Between a pipette's plunger rod and its piston we need a small cap. The rod's end is 3 mm across and only pushes; call its face height 0, with the piston hanging below on the same axis.

The piston is a 4.02 mm stainless pin whose knurled top end comes to −2. It must stay fixed in the cap for life. A return spring, 9.4 mm outside and 8.0 mm inside, pushes up on the cap at −2 with 3 to 6 N, and keeps it against the rod. The cap moves up to 11 mm down with the rod, through an 11 mm hole in the handle's floor, which lies from −5.5 to −3.5 with the rod at rest. The spring's upper end stops at −13, just above the lower end's barrel, which begins at −13.5 and is 10.2 mm across at its narrowest; only what hangs below the spring's upper end dips into it.

Users unscrew the whole lower end, steam it at 121 °C for 20 minutes and screw it back on without looking, so the cap must find the rod by itself and hold the piston central. 50,000 a year.

Steam at 121 °C and a permanent press fit decide the material: PVDF stands the heat and grips the knurl. It is a plain round moulding, parted at its flange.

The piston's hole is 8 mm deep, twice the diameter, and 0.04 mm a side under size. That depth keeps the long pin straight. Two millimetres of solid plastic separate it from the rod's end, so the rod pushes on a floor and not on the press fit.

The flange is 9.6 mm across, wide enough for the whole spring and 0.7 mm a side clear of the hole in the handle's floor. Below it the body is 7.8 mm across and centres the spring from inside.

On top a cup takes the rod with 0.06 mm a side, which centres the piston's upper end. Its mouth opens to 6.6 mm, so a rod up to about 1.8 mm off centre still finds its way in when the user screws the lower end back on.

The part in FreeCAD (millimetres):

```python
"""Piston cap. Height 0 here is the cap's lower end, 10 mm below the rod's end."""

import FreeCAD as App
import Part
from FreeCAD import Vector

PISTON_D = 4.02
ROD_D = 3
PISTON_IN = 8
SPRING_GUIDE = 7.8


def spin(*points):
    """Revolves a profile of (radius, height) points about an upright axis."""
    corners = [Vector(r, 0, z) for r, z in points]
    profile = Part.Face(Part.makePolygon(corners + corners[:1]))
    return profile.revolve(Vector(0, 0, 0), Vector(0, 0, 1), 360)


bore, guide, cup, floor = PISTON_D / 2 - 0.04, SPRING_GUIDE / 2, ROD_D / 2 + 0.06, PISTON_IN + 2
result = spin((bore, 0), (guide - 0.1, 0), (guide, PISTON_IN), (4.8, PISTON_IN), (4.8, PISTON_IN + 1.2),
              (3.8, floor + 3), (3.3, floor + 3), (cup, floor + 1.2), (cup, floor),
              (0, floor), (0, PISTON_IN), (bore, PISTON_IN))

Part.show(result)
```
